The connector plate at the foot of a hired welding robot must close its window against dust and splashes to IP54, and is taken off now and then for service. Plate and window share one centre: the plate is 188 x 148 mm with 6 mm corners, the window in the milled iron face behind it 156 x 114 mm with 11 mm corners, and M5 screws stand 87 mm to either side at heights of -64, 0 and 64 mm, and on the centre line 66 mm above and below. One seal per robot makes 1,000 a year, exposed to oil mist and shop air.

Both faces are flat and the rim is at least 16 mm wide, so a flat gasket will do and no groove has to be milled in the iron. It covers the whole rim. The plate then rests on rubber right out to its edge, so the screws do not tip it.

NBR stands the oil mist. A thickness of 1 mm, squeezed by a fifth to 0.8 mm, takes up small unevenness in the plate.

The eight holes are 5.5 mm, so the screws hold the gasket in place while the plate is offered up, and at least 4 mm of rubber remains outside each. The gasket is cut from sheet on a steel-rule die in one stroke. The die is cheap enough for 1,000 a year, and one piece has no joints to leak.

CAD program (CadQuery, mm):

```python
"""Panel gasket."""

import cadquery as cq

CLEARANCE = {3: 3.4, 4: 4.5, 5: 5.5, 6: 6.6, 8: 9, 10: 11, 12: 13.5, 16: 18}
GASKET_T = 1
PANEL_W = 188
PANEL_H = 148
PANEL_WINDOW = (156, 114)

PANEL_SCREWS = [(u, v) for u in (-87, 87) for v in (-64, 0, 64)] + [(0, -66), (0, 66)]

window = cq.Workplane("XY").rect(*PANEL_WINDOW).extrude(GASKET_T).edges("|Z").fillet(11)
holes = cq.Workplane("XY").pushPoints(PANEL_SCREWS).circle(CLEARANCE[5] / 2).extrude(GASKET_T)

gasket = (
    cq.Workplane("XY")
    .rect(PANEL_W, PANEL_H)
    .extrude(GASKET_T)
    .edges("|Z")
    .fillet(6)
    .cut(window)
    .cut(holes)
)

result = gasket
```
